The column stands inside a vacuum pump's rotor, holds the motor and upper bearing seat, and leads 70 W down to a cooled base plate.

From the plate's face upward:
- Plate: 80 mm well, six M6 threads on 107 mm.
- Motor stator, iron: 76.09 mm outside, from 61 to 101 mm, with four 8 mm notches down its side. The 66 mm windings stick out at both ends.
- Bearing seat: rests at 132 mm, spigot 77.92 x 3 mm, flange 94 mm, four M4 on 86 mm. It is pushed up with 70 N.
- Around it: a fixed sleeve of 124 mm bore up to 114.8 mm, then the spinning rotor, whose bore narrows from 136 mm at 116.8 mm to 100 mm at 132.8 mm.

Outlet gas comes down outside and needs about 1,000 mm². Oil drains down inside; vent that room to the gas. Motor torque is under 0.5 N·m. Parts reach 100 °C. Quantity: 300 a year.

Heat and a hot shrink fit set the material. The wall under the motor, 94 mm outside and 72 mm inside, has 2,870 mm². In 6061 70 W drops 70 x 0.061 / (167 x 0.00287) = 9 K on its way down; stainless steel would drop ten times that. The column is turned.

The bore opens to 76 mm at 61 mm, which makes a 2 mm ledge for the stator. Aluminium grows faster than iron, and the 0.09 mm of interference would be used up only after 0.09 / (76 x 11e-6) = 108 K. A 4 mm pin through the wall into one notch stops the stator from turning in any case.

Above the motor the bore is 78 mm, so the stator drops in freely. The 8 mm wall there holds the M4 threads. The 119 mm foot leaves 950 mm² for gas inside the sleeve. A 5 mm cross hole vents the oily room.

The model, in OpenSCAD:

```openscad
// Motor column.

$fn = 96;
EPS = 0.01;

SLIP = 0.08;
EDGE = 0.5;
PITCH_M4 = 0.7;
CLEAR_M6 = 6.6;
LEG_H = 70;
BASE_T = 38;
SPIGOT_H = 3;
Z_BODY = LEG_H + BASE_T;
Z_DECK = Z_BODY + SPIGOT_H;
SOCKET_ANGLE = 165;
WELL_D = 80;
Z_MOTOR = 172;
Z_COLUMN_TOP = 243;
COLUMN_D = 94;
COLUMN_BORE = 72;
COLUMN_MOUTH = 78;
COLUMN_FOOT = 119;
COLUMN_FOOT_T = 10;
COLUMN_PCD = 107;
BREATHER_D = 5;
BREATHER_H = 40;
MOTOR_PIN = 4;
MOTOR_PIN_L = 12;
TOP_PCD = 86;
TOP_TAP_D = 4;
TOP_TAP_DEPTH = 10;
MOTOR_D = 76;
MOTOR_L = 40;

top = Z_COLUMN_TOP - Z_DECK;
ledge = Z_MOTOR - Z_DECK;

// A face on the side of the column, with its z pointing outward.
module side(angle, radius, z) {
    rotate([0, 0, angle])
        translate([radius, 0, z])
            rotate([90, 0, 90])
                children();
}

module polar(radius, count, start) {
    for (i = [0 : count - 1])
        rotate([0, 0, start + i * 360 / count])
            translate([radius, 0, 0])
                children();
}

// A hole going down from z = 0.
module drilled(d, depth) {
    translate([0, 0, -depth])
        cylinder(d = d, h = depth + EPS);
}

// A blind thread, with the hole under it.
module tapped(d, depth, pitch) {
    drilled(d, depth);
    drilled(d - pitch, depth + 1.6 * pitch);
}

module body() {
    spigot_r = (WELL_D - SLIP) / 2;
    bore_r = COLUMN_BORE / 2;
    motor_r = MOTOR_D / 2;
    mouth_r = COLUMN_MOUTH / 2;

    rotate_extrude($fn = 360)
        polygon([
            [bore_r + EDGE, -SPIGOT_H],
            [spigot_r - EDGE, -SPIGOT_H],
            [spigot_r, -SPIGOT_H + EDGE],
            [spigot_r, 0],
            [COLUMN_FOOT / 2, 0],
            [COLUMN_FOOT / 2, COLUMN_FOOT_T],
            [COLUMN_D / 2, COLUMN_FOOT_T],
            [COLUMN_D / 2, top],
            [mouth_r + EDGE, top],
            [mouth_r, top - EDGE],
            [mouth_r, ledge + MOTOR_L],
            [motor_r + EDGE, ledge + MOTOR_L],
            [motor_r, ledge + MOTOR_L - EDGE],
            [motor_r, ledge],
            [bore_r, ledge],
            [bore_r, -SPIGOT_H + EDGE]
        ]);
}

difference() {
    body();

    translate([0, 0, COLUMN_FOOT_T])
        polar(COLUMN_PCD / 2, 6, SOCKET_ANGLE + 30)
            drilled(CLEAR_M6, COLUMN_FOOT_T + EPS);

    translate([0, 0, top])
        polar(TOP_PCD / 2, 4, 45)
            tapped(TOP_TAP_D, TOP_TAP_DEPTH, PITCH_M4);

    side(0, COLUMN_D / 2, ledge + MOTOR_L / 2)
        drilled(MOTOR_PIN, MOTOR_PIN_L);

    // vents the oily room to the foreline
    side(45, COLUMN_D / 2, BREATHER_H)
        drilled(BREATHER_D, COLUMN_D / 2);
}
```
